- Locates a 9 kg battery on a robot's flat base plate, and slides out to the front with it when the pack is changed.
- Datum: the middle of the plate's top face; x to the side, y to the rear.
- Battery: 166 mm in x, 175 mm in y, 125 mm high, centred.
- Two hold-down straps, 25 mm wide, cross it at y = ±42. Their feet lie on the tray and are held by M5 screws at x = ±99, which go on into the base plate.
- Tips of two M6 screws come up through the plate at x = ±30, y = −76, and may stand slightly proud.
- Upright posts limit the width to x = ±120.
- Load: the battery pushing forward or back with 90 N in a bump.
- Indoors; 20 a year.

The straps hold the battery down and sideways, so the tray only has to stop it fore and aft and carry it when the pack is changed. That is one piece of 2 mm 5052 sheet, laser cut, with two bends.

The lips stand 19 mm high and lean in by 11°, to 177 mm apart at their top edges. Upright lips would have to stand the bend's inner radius, 2.5 mm, off each end of the battery to leave it on flat floor, and a bump that slides the case would run its bottom edge up the bend before the lip could stop it. A leaning lip stops the case with its top edge after 1 mm, while the flat floor runs on for 1.25 mm. The bends turn through 101°, which takes an acute die, and the top edges are deburred because they bear on the case. With 90 N at 19 mm up, a lip 130 mm wide sees 1710/(130 × 2²/6) = 20 MPa.

Four ears, 25 mm wide like the straps, reach out to x = ±108 and carry the M5 holes. The same screws clamp strap, tray and plate, so four screws free the pack. With them out, nothing ties the straps to the tray, so the pack is drawn out and carried by the tray, never lifted by the straps.

Holes of 8 mm clear the M6 tips. There are four, so the tray fits either way round. A tip that stands proud catches the rim of a hole when the pack slides out, so the tray is lifted over it.

The model, in build123d:

```python
"""Battery tray."""

from build123d import *

Z = Vector(0, 0, 1)
CLEAR = {2: 2.4, 3: 3.4, 4: 4.5, 5: 5.5, 6: 6.6}
BEND_R = {2: 2.5, 3: 4, 5: 6}
THIN = 2
SPACER_X, SPACER_Y = 30, (76, 110)
BATTERY = (166, 175, 125)
STRAP_Y, STRAP_W, STRAP_SCREW = 42, 25, 99
LIP_OUT, LIP_LEAN = 5.5, 3.5  # from the battery to a lip's middle line at the floor, and how far it leans back in to stop the battery on flat floor


def grid_of(a, b, z=0):
    return [Vector(i * a / 2, j * b / 2, z) for i in (-1, 1) for j in (-1, 1)]


def rounds(way, spots, d, length, mode=Mode.ADD):
    """Cylinders that start at the spots and run along way."""
    with Locations(*[Plane(p, z_dir=way) for p in spots]):
        Cylinder(d / 2, length, align=(Align.CENTER, Align.CENTER, Align.MIN), mode=mode)


def holes(way, spots, d, depth):
    rounds(way, spots, d, depth, Mode.SUBTRACT)


def slab(xs, ys, zs, mode=Mode.ADD):
    """A box from and to along each axis."""
    with Locations((sum(xs) / 2, sum(ys) / 2, sum(zs) / 2)):
        Box(*(abs(b - a) for a, b in (xs, ys, zs)), mode=mode)


def both_sides(half):
    return [*half, *[(-u, v) for u, v in half[::-1]]]


def folded(middle, t, plane):
    """The section of a bent sheet, from the corners of its middle line."""
    with BuildSketch(plane) as sketch:
        with BuildLine():
            FilletPolyline(*middle, radius=BEND_R[t] + t / 2)
        trace(line_width=t)
    return sketch.sketch


lip, wide = BATTERY[1] / 2 + LIP_OUT, BATTERY[0] / 2
with BuildPart() as tray:
    extrude(folded(both_sides([(lip - LIP_LEAN, 19), (lip, THIN / 2)]), THIN, Plane.YZ), amount=65, both=True)
    slab((-wide, wide), (-STRAP_Y - STRAP_W / 2, STRAP_Y + STRAP_W / 2), (0, THIN))
    with BuildSketch(), Locations((0, STRAP_Y), (0, -STRAP_Y)):
        RectangleRounded(2 * STRAP_SCREW + 18, STRAP_W, 3)
    extrude(amount=THIN)
    holes(Z, grid_of(2 * STRAP_SCREW, 2 * STRAP_Y), CLEAR[5], THIN)
    holes(Z, grid_of(2 * SPACER_X, 2 * SPACER_Y[0]), 8, THIN)  # room for the tips of the M6 screws, either way round

result = tray.part
```
